- Removable lid in the top of a survey drone's fuselage, over payload and electronics; opened by hand.
- Datum: middle of the recess's front edge, at seat level. Distances run aft.
- The recess is 112 mm wide as far as 247 mm, narrows to 100 mm at 349 mm, and ends at 351 mm. The opening below leaves a seat 9 mm wide along the straight sides.
- The lid continues the fuselage's crown: 14 mm above the seat in front, about 11 mm at the rear.
- A bought latch, 15 x 24 x 10 mm, sits on the centre line 20 mm aft, its base 10 mm above the seat. Its bolt points forward into a fixed keeper.
- The rear wall has a slot 32 mm wide, 3.5 mm deep and 4.8 mm high, from 1.2 mm below seat level to 3.6 mm above it.
- Magnets of 6 x 3 mm lie flush in the seat, 50.5 mm to each side and 157 mm aft.
- Suction in flight: 15 N. As light as possible; 600 a year.

The lid must be light and follow a curved crown, so it is moulded in bead foam like the skin round it. The mould parts at the seat, and its lower half hollows the lid.

Solid, it would weigh 350 × 110 × 12 mm at 0.03 g/cm³, or 14 g. A 4 mm skin, a rim and a centre spine of 3.6 mm each bring it to about two fifths, or 6 g.

Three holds share the 15 N. At the rear a tongue 30 mm wide and 3.5 mm thick reaches 2.5 mm into the slot. In front is the latch, in a pocket with 3.4 mm of foam left under it. Between them two magnets, in solid blocks, keep the long sides down. The lid goes in tongue first.

All round it is 0.4 mm smaller than the recess, so that it doesn't bind.

The part in CadQuery (millimetres):

```python
"""Payload hatch, where it sits in the aircraft: x to the right, y forward, z up. The brief's datum is at (0, -63, 322)."""

import math
import cadquery as cq

DRAFT = 1  # degrees, on moulded faces
PLAY = 0.1  # glue line and slip fit
SKIN = 3.4
HULL_SKIN = 4
WEB = 3.6
NOSE_Y = 265
BELLY, TOP = 180, 336
THRUST_Z = 258  # middle of the fuselage's nose
JOINT_Y, FRAME_DEPTH = -606, 8  # the tail cone comes off here
FUSELAGE_ROWS = [
    (NOSE_Y, 27, THRUST_Z - 27, THRUST_Z + 27, 0.52, 0.52), (255, 37, 221, 297, 0.55, 0.55), (230, 52, 205, 313, 0.62, 0.62),
    (187, 69, 191, 327, 0.72, 0.75), (132, 81, 183, 333, 0.8, 0.88), (73, 88, 181, 335, 0.84, 0.97),
    (10, 92, BELLY, TOP, 0.86, 1), (-120, 92, BELLY, TOP, 0.9, 1), (-250, 90, BELLY, TOP, 0.9, 1),
    (-315, 84, 185, 335, 0.88, 0.95), (-400, 74, 200, 333, 0.86, 0.86), (-505, 62, 220, 330, 0.82, 0.8),
    (JOINT_Y + FRAME_DEPTH, 52, 236, 326, 0.8, 0.76)]
PAYLOAD_HATCH = [(0, -63), (56, -64), (56, -310), (50, -412), (0, -414)]  # right half
PAYLOAD_SEAT_Z = 322
MAGNET, MAGNET_AT = (6, 3), (50.5, -220)  # well away from the compass
HATCH_TONGUE = (30, 2.5, 3.5)  # it catches under the foam at the payload hatch's rear end: width, reach, thickness
LATCH = (15, 24, 10)
LATCH_Y = -83
LATCH_Z = 332


def along(rows, at):
    """The row whose first number is at, on curves that pass through the given rows and never overshoot them."""
    rates = [[(v - u) / (b[0] - a[0]) for u, v in zip(a, b)] for a, b in zip(rows, rows[1:])]
    slopes = [rates[0], *([2 * p * q / (p + q) if p * q > 0 else 0 for p, q in zip(a, b)] for a, b in zip(rates, rates[1:])), rates[-1]]
    k = next((k for k in range(len(rates)) if (at - rows[k][0]) * (at - rows[k + 1][0]) <= 0), len(rates) - 1)
    h = rows[k + 1][0] - rows[k][0]
    t = (at - rows[k][0]) / h
    return [(1 + 2 * t) * (1 - t) ** 2 * a + t * (1 - t) ** 2 * h * p + t * t * (3 - 2 * t) * b + t * t * (t - 1) * h * q
            for a, b, p, q in zip(rows[k], rows[k + 1], slopes[k], slopes[k + 1])]


def evenly(rows, count):
    """So many rows at even steps along the outline: a loft through uneven sections bulges."""
    run = [0]
    for a, b in zip(rows, rows[1:]):
        run.append(run[-1] + math.hypot(b[0] - a[0], max(abs(v - u) for u, v in zip(a[1:], b[1:]))))
    table = [(s, *row) for s, row in zip(run, rows)]
    return [rows[0], *(along(table, run[-1] * k / (count - 1))[1:] for k in range(1, count - 1)), rows[-1]]


def hull_section(y, half, belly, top, upper, lower):
    """The right half of the fuselage's outline at y. Keel and crown lean 1.5 degrees, as draft."""
    mid, lean = (belly + top) / 2, math.tan(math.radians(1.5)) * half
    edges = []
    for end, full in ((top, upper), (belly, lower)):
        high, drop = end - mid, math.copysign(lean, end - mid)
        poles = [(0, high), (0.62 * full, high - 0.62 * full * drop), (full, high - full * drop),
                 (1, full * (high - drop)), (1, 0.62 * full * high), (1, 0)]
        edges.append(cq.Edge.makeBezier([cq.Vector(half * u, y, mid + v) for u, v in poles]))
    edges.append(cq.Edge.makeLine(cq.Vector(0, y, belly), cq.Vector(0, y, top)))
    return cq.Wire.assembleEdges(edges)


def hull():
    """Right half of the fuselage, nose to tail joint."""
    return cq.Workplane(obj=cq.Solid.makeLoft([hull_section(*row) for row in evenly(FUSELAGE_ROWS, 32)]))


def inside(rows, skin=SKIN):
    """The hollow of a right-hand shell with these rows, a little past the centre plane; its flat flank is left a little thicker."""
    hollow = cq.Solid.makeLoft([hull_section(y, half - skin + 0.6, belly + skin, top - skin, upper, lower)
                                for y, half, belly, top, upper, lower in rows])
    return cq.Workplane(obj=hollow).translate((-1, 0, 0))


def both_halves(points):
    """A whole outline from its right half, which begins and ends on the centre line."""
    return [*points, *((-u, v) for u, v in points[-2:0:-1])]


def widening(z, u0, u1, v0, v1, height, angle):
    """A block that stands on a rectangle at z, given by its limits, and widens upward by the angle."""
    grow = 2 * height * math.tan(math.radians(angle))
    return (cq.Workplane("XY", origin=((u0 + u1) / 2, (v0 + v1) / 2, z + height))
            .rect(u1 - u0 + grow, v1 - v0 + grow)
            .extrude(-height, taper=angle))


def hatch_plug(points, seat, inset):
    """The hatch's outline, inset and drawn up from the seat with draft."""
    return (cq.Workplane("XY", origin=(0, 0, seat))
            .polyline(both_halves(points)).close()
            .offset2D(-inset, "intersection")
            .extrude(40, taper=DRAFT))


def hatch_hollow(points, seat):
    """Under the right half of the hatch: all but its rim, its spine and the bosses of latch and magnet."""
    x, y = MAGNET_AT
    room = inside(evenly(FUSELAGE_ROWS, 32), HULL_SKIN).intersect(hatch_plug(points, seat - 1, WEB + 0.4))
    for z, *limits in (
            (seat - 2, -2, WEB / 2, -500, 300),
            (seat - 2, x - 6, x + 12, y - 6, y + 6),
            (LATCH_Z - SKIN, -2, LATCH[0] / 2 + WEB, LATCH_Y - LATCH[1] / 2 - 6, LATCH_Y + LATCH[1] / 2 + 6)):
        room = room.cut(widening(z, *limits, 100, 0.6))
    return room


points = PAYLOAD_HATCH
seat = PAYLOAD_SEAT_Z

(x, y), (width, reach, thick), end = MAGNET_AT, HATCH_TONGUE, points[-1][1]

tongue = (cq.Workplane("XY", origin=(0, end + (3 - reach) / 2, seat))
          .placeSketch(cq.Sketch().rect(width, reach + 3).vertices().fillet(2))
          .extrude(thick, taper=DRAFT))

latch_pocket = widening(LATCH_Z, -LATCH[0] / 2, LATCH[0] / 2, LATCH_Y - LATCH[1] / 2, LATCH_Y + LATCH[1] / 2, 10, DRAFT)

magnet_pockets = (cq.Workplane("XY", origin=(0, 0, seat + MAGNET[1] - 5))
                  .pushPoints([(x, y), (-x, y)])
                  .circle((MAGNET[0] + PLAY) / 2 + 5 * math.tan(math.radians(DRAFT)))
                  .extrude(5, taper=DRAFT))

result = (hull()
          .intersect(hatch_plug(points, seat, 0.4))
          .cut(hatch_hollow(points, seat))
          .mirror("YZ", union=True)
          .union(tongue)
          .cut(latch_pocket)
          .cut(magnet_pockets))
```
